- Push rod of the solenoid that opens a circuit breaker from afar: it carries the armature's push down to a pivoted steel plate.
- Heights are from the solenoid's base, up positive.
- Armature: iron, from 17.7 to 37.5 mm, bore 4.97 mm; the two must move as one.
- Iron roof of the solenoid at 39.5 mm. A return spring pushes the assembly up; the armature has to stop 2 mm short of the roof.
- Fixed iron pole, from −4 to 14 mm, with a bore of 5.2 mm at its lower end. The rod runs through it and must not carry flux from the armature to the pole.
- Plate to be pushed: upper face at −27.5 mm with the solenoid at rest.
- Stroke 3.5 mm, force about 90 N. 4,000 a year.

An iron rod would lead flux past the working gap and weaken the pull, so the rod is of austenitic stainless steel. Grade 303 is the one that turns well.

It is 67 mm long, from −27.5 to 39.5 mm. At rest its lower end touches the plate, and none of the 3.5 mm stroke is lost. Its upper end stands 2 mm out of the armature and meets the roof first. The rod itself is the stop that keeps iron from iron.

The diameter is 5 mm. That is a press fit in the armature's 4.97 mm bore, over nearly 20 mm, and it slides in the pole's 5.2 mm with 0.1 mm a side. The rod is ground after turning for both. The last 5 mm of the tip are 3 mm in diameter; 90 N on 7.1 mm² is 13 MPa. Stainless steel needs no plating, which would upset the fits.

The model, in CadQuery:

```python
"""Opening plunger."""

import cadquery as cq

TRIP_PLATE_Z = (274, 275.5)
DECK_Z = (299, 303)
COIL_STROKE = 3.5
CORE_TOP = 14
RESIDUAL_GAP = 0.2
ARMATURE_Z = (CORE_TOP + COIL_STROKE + RESIDUAL_GAP, 37.5)
PLUNGER_TOP = ARMATURE_Z[1] + 2


def steps(start, *sections, lead=0.3):
    """A turned body along z from start, through (diameter, end) sections, with a lead-in at both ends."""
    points, z = [], start
    for d, end in sections:
        points += [(d / 2, z), (d / 2, end)]
        z = end
    (r0, _), (r1, _) = points[0], points[-1]
    points = [(r0 - lead, start), (r0, start + lead), *points[1:-1], (r1, z - lead), (r1 - lead, z)]
    return (
        cq.Workplane("XZ")
        .polyline([(0, start), *points, (0, z)])
        .close()
        .revolve(360, (0, 0), (0, 1))
    )


def plunger(tip, *sections):
    """The rod that is pressed into an armature; it isn't magnetic."""
    return steps(tip - DECK_Z[1], (3, tip + 5 - DECK_Z[1]), *sections)


result = plunger(TRIP_PLATE_Z[1], (5, PLUNGER_TOP))
```
